A wheel with a built-in motor turns on this fixed axle. z runs outward from the motor's inner face.

- Sleeve on the frame: bore 35, z -135 to -93. A 48 mm round nut with tab washer clamps the stack from the inner end with 55 kN.
- Spacer ring between sleeve and carrier: bore 35.2, z -93 to -82.
- Caliper carrier: bore 35, z -82 to -46, pressed against the axle.
- Lip seal for a 45 mm shaft: z -20 to -12.
- Bearing 6209: z -6 to 13, held both ways.
- Stator holder: bore 42, z 50 to 94, held both ways.
- Bearing 6206: z 116 to 132, free to float.
- Sleeve, carrier and holder are keyed; the sleeve takes 240 N m from the holder, or 320 from the carrier.
- Three 5.5 mm leads and one of 4.5 run from beside the stator, near z = 32, to the inner end.
- Wheel load 2,900 N at z = 72. 240 a year.

The worst bending is at the sleeve's outer face: 2,900 N x 165 mm = 479 N m. The four leads fit a circle of 15 mm, so I bore 18. The 35 mm seat then sees 122 MPa of bending and about 80 from the 55 kN clamp, which puts about 165 MPa into the thread relief. Both suit 42CrMo4, turned from bar, milled, and ground at the seats.

Diameters step from a 52 mm collar toward both ends, so everything slides on from its own side. The collar is the stop for the 6209 and for the holder, and circlip grooves close their other sides. A shoulder at z = -46 takes the carrier. The 30 mm end is plain, so the 6206 can float.

The leads enter through a 28 x 14 mm slot in the thick collar. All keyways share its side, which is fitted level with the axis, where the wheel's load causes no bending stress. The inner end is M30 x 1.5, with a slot for the washer's tab.

The lead slot lies at z 16 to 44. Were it 2 mm further out, it would touch the end of the holder's keyway at z = 46 and leave a knife edge in the collar. Its edges are rounded to 1 mm, at the bore as well as outside, because the leads bend into the bore there and vibration would cut their insulation on a sharp edge.

The part in FreeCAD (millimetres):

```python
"""Axle."""

import FreeCAD as App
import Part
from FreeCAD import Vector

FRAME_W = 550
SLEEVE_L = 42
SLEEVE_PROUD = 2
DRUM_X = 370
DRUM_L = 126
COVER_T = 9
MOTOR_W = DRUM_L + 2 * COVER_T
INNER_BEARING, INNER_BEARING_Z = (45, 85, 19), -6  # 6209
OUTER_BEARING, OUTER_SEAT_Z = (30, 62, 16), 12  # 6206
CLIP_GROOVE_W = 1.85
AXLE_GROOVE_D = 42.5
HOLDER_GROOVE_D = 39.5
JOURNAL_PLAY = 0.01
COLLAR_Z = INNER_BEARING_Z + INNER_BEARING[2]
OUTER_GROOVE_Z = OUTER_SEAT_Z + OUTER_BEARING[2]
OUTER_BEARING_Z = MOTOR_W - OUTER_GROOVE_Z
SLEEVE_Z = FRAME_W / 2 + SLEEVE_PROUD - SLEEVE_L - DRUM_X
AXLE_START, AXLE_END = -153, 131
AXLE_BORE, COLLAR_D = 18, 52
THREAD_D = 30
RELIEF_D = 27.6
RELIEF_W = 4
SEAT_D = 35
SEAT_PLAY = 0.03
SEAT_Z = SLEEVE_Z + 2
NUT_SLOT = 5
TAB_SLOT_R = 11.5
SEAT_KEY = (10, 8, 28)
HOLDER_KEY = (12, 8, 40)
KEY_SUNK = 5
LEAD_SLOT_Z = 30  # the slot ends 2 mm short of the holder's keyway
LEAD_SLOT_L = 28
LEAD_SLOT_W = 14
LEAD_SLOT_EDGE = 1  # rounding, so that the slot can't cut the leads
HOLDER_SEAT_D = 42
HOLDER_SEAT_PRESS = 0.04
HOLDER_HUB_L = 44
HOLDER_Z = (MOTOR_W - HOLDER_HUB_L) / 2
CARRIER_Z = -82
CARRIER_HUB_L = 36
SHOULDER_Z = CARRIER_Z + CARRIER_HUB_L
KEY_PLACES = ((SEAT_D, SLEEVE_Z + 20.5, SEAT_KEY), (SEAT_D, CARRIER_Z + 15, SEAT_KEY), (HOLDER_SEAT_D, MOTOR_W / 2, HOLDER_KEY))  # shaft, z and size of each key
TAB_SLOT_Z = (AXLE_START - NUT_SLOT, SEAT_Z + 2)


def half_section(*corners):
    """Section of a turned piece through corners (r, z), or (r, z, chamfer)."""
    points = []
    for before, corner, after in zip(corners[-1:] + corners[:-1], corners, corners[1:] + corners[:1]):
        here = Vector(corner[0], 0, corner[1])
        if len(corner) > 2:
            for other in (before, after):
                points.append(here + (Vector(other[0], 0, other[1]) - here).normalize() * corner[2])
        else:
            points.append(here)
    return Part.Face(Part.makePolygon(points + points[:1]))


def ring_section(bore, outside, start, end):
    """Section of a plain ring."""
    return half_section(*[(d / 2, z) for d, z in ((bore, start), (outside, start), (outside, end), (bore, end))])


def slot(y, z, length, width, depth):
    """Round-ended slot along Z, from y outwards; length is between the end centres."""
    r, low, high = width / 2, z - length / 2, z + length / 2
    a, b, c, d = Vector(-r, y, low), Vector(-r, y, high), Vector(r, y, high), Vector(r, y, low)
    outline = [
        Part.LineSegment(a, b),
        Part.Arc(b, Vector(0, y, high + r), c),
        Part.LineSegment(c, d),
        Part.Arc(d, Vector(0, y, low - r), a),
    ]
    return Part.Face(Part.Wire([g.toShape() for g in outline])).extrude(Vector(0, depth, 0))


seat, stator = (SEAT_D - SEAT_PLAY) / 2, (HOLDER_SEAT_D + HOLDER_SEAT_PRESS) / 2
journal, end = (INNER_BEARING[0] - JOURNAL_PLAY) / 2, (OUTER_BEARING[0] - JOURNAL_PLAY) / 2
axle = half_section(
    (AXLE_BORE / 2, AXLE_START, 1), (THREAD_D / 2, AXLE_START, 1.2), (THREAD_D / 2, SEAT_Z), (seat, SEAT_Z, 1), (seat, SHOULDER_Z),
    (journal, SHOULDER_Z, 0.5), (journal, COLLAR_Z), (COLLAR_D / 2, COLLAR_Z, 0.5), (COLLAR_D / 2, HOLDER_Z, 0.5), (stator, HOLDER_Z),
    (stator, OUTER_BEARING_Z - 1, 1), (end, OUTER_BEARING_Z - 1), (end, AXLE_END, 1), (AXLE_BORE / 2, AXLE_END, 1),
).revolve(Vector(0, 0, 0), Vector(0, 0, 1), 360)
for root, start, width in ((RELIEF_D, SEAT_Z - RELIEF_W, RELIEF_W), (AXLE_GROOVE_D, INNER_BEARING_Z - CLIP_GROOVE_W, CLIP_GROOVE_W), (HOLDER_GROOVE_D, HOLDER_Z + HOLDER_HUB_L, CLIP_GROOVE_W)):
    axle = axle.cut(ring_section(root, COLLAR_D, start, start + width).revolve(Vector(0, 0, 0), Vector(0, 0, 1), 360))
for shaft, z, (width, _, length) in KEY_PLACES:
    axle = axle.cut(slot(shaft / 2 - KEY_SUNK, z, length, width, COLLAR_D / 2))
axle = axle.cut(slot(TAB_SLOT_R, sum(TAB_SLOT_Z) / 2, TAB_SLOT_Z[1] - TAB_SLOT_Z[0] - NUT_SLOT, NUT_SLOT, COLLAR_D / 2))
axle = axle.cut(slot(0, LEAD_SLOT_Z, LEAD_SLOT_L - LEAD_SLOT_W, LEAD_SLOT_W, COLLAR_D))
axle = axle.removeSplitter()
around_slot = [e for e in axle.Edges if abs(e.CenterOfMass.z - LEAD_SLOT_Z) < LEAD_SLOT_L / 2 + 1]
slot_rims = [e for e in around_slot if e.CenterOfMass.y > 1 and e.BoundBox.ZLength > 1]  # at the bore and outside
axle = axle.makeFillet(LEAD_SLOT_EDGE, slot_rims)

result = axle
Part.show(result)
```
